- Keep fingers out of the driven end of a belt conveyor, from above and from the end.
- Datum: y = 0 at the end of the conveyor's two side plates, z = 0 on their top edges.
- The plates are 12 mm thick, 120 mm apart over their outer faces and 80 mm high. Their tops have M5 threads at y = −35 and −345, 54 mm each side of the middle.
- The pulley shaft lies at y = −75, z = −46. The belts run round it at a radius of 42 mm.
- A cross bar ends at y = −395.
- Steel blanks hang under the belts, below z = −88, and must pass freely.
- The shop's tumbler takes pieces up to 300 mm. 30 a year.

Two openings, one above the pulleys and one at the end, can be shut by one sheet with a single bend. I use 2 mm DC01, cut by laser and folded with a 2 mm inside radius.

The top is 120 mm wide, flush with the side plates, and starts 5 mm behind the cross bar. It lies on the plates' edges, 4 mm above the belts. Four 5.5 mm holes match the M5 threads.

The flap hangs 2 mm clear of the plates' ends, so the bend doesn't foul them, and 35 mm behind the belts. It stops level with the plates' lower edges, 8 mm above the blanks. The piece is 394 mm long, too large for the tumbler, so its edges are broken by 0.3 mm at the bench.

The model, in FreeCAD:

```python
"""Belt guard. The plates' ends, y = 0 in the brief, lie at y = 945 here; z = 0 is the same."""

import math

import FreeCAD as App
import Part
from FreeCAD import Vector


def both(size):
    return -size, size


def grid(xs, ys, zs):
    return [Vector(x, y, z) for x in xs for y in ys for z in zs]


UP = Vector(0, 0, 1)
CLEAR = {3: 3.2, 4: 4.5, 5: 5.5, 6: 6.6, 8: 9, 10: 11, 12: 13.5, 16: 17.5, 20: 22}
EDGE_BREAK = 0.3  # on cut edges that a hand meets
SHEET = 2
BEND_R = 2
BRIDGE_TOP = 1293
SIDE_IN, SIDE_T, SIDE_Y, SIDE_BOTTOM = 48, 12, (-195, 945), 1213
BELT_GUARD_Y, BELT_GUARD_SCREW_Y = 555, (600, 910)


def holes(shape, d, points, way, depth):
    return shape.cut([Part.makeCylinder(d / 2, depth, p, way) for p in points])


def break_edges(sheet, size):
    """Along both sides of a sheet's narrow, cut faces; the blank, as it leaves laser and brake, has a size of 0."""
    if not size:
        return sheet
    cut_faces = [face for face in sheet.Faces if 2 * face.Area < SHEET * face.OuterWire.Length]
    return sheet.makeChamfer(size, [edge for face in cut_faces for edge in face.Edges if edge.Length > SHEET + size])


edge_break = EDGE_BREAK
half = SIDE_IN + SIDE_T
start = BELT_GUARD_Y
end = SIDE_Y[1]
screws = BELT_GUARD_SCREW_Y
top = BRIDGE_TOP

rear = end + BEND_R + SHEET
bottom = SIDE_BOTTOM - top


def at(y, z):
    return Vector(-half, y, z)


def bend(r):
    """A quarter circle about the bend's axis, from the top plate to the rear flange."""
    mid = r * math.sqrt(0.5)
    return Part.Arc(at(end, r - BEND_R), at(end + mid, mid - BEND_R), at(end + r, -BEND_R)).toShape()


outline = Part.Wire([
    Part.makeLine(at(start, 0), at(start, SHEET)),
    Part.makeLine(at(start, SHEET), at(end, SHEET)),
    bend(BEND_R + SHEET),
    Part.makeLine(at(rear, -BEND_R), at(rear, bottom)),
    Part.makeLine(at(rear, bottom), at(rear - SHEET, bottom)),
    Part.makeLine(at(rear - SHEET, bottom), at(rear - SHEET, -BEND_R)),
    bend(BEND_R),
    Part.makeLine(at(end, 0), at(start, 0)),
])
guard = Part.Face(outline).extrude(Vector(2 * half, 0, 0))
guard = break_edges(guard, edge_break)
guard = holes(guard, CLEAR[5], grid(both(half - SIDE_T / 2), screws, [0]), UP, SHEET)

result = guard
Part.show(result)
```
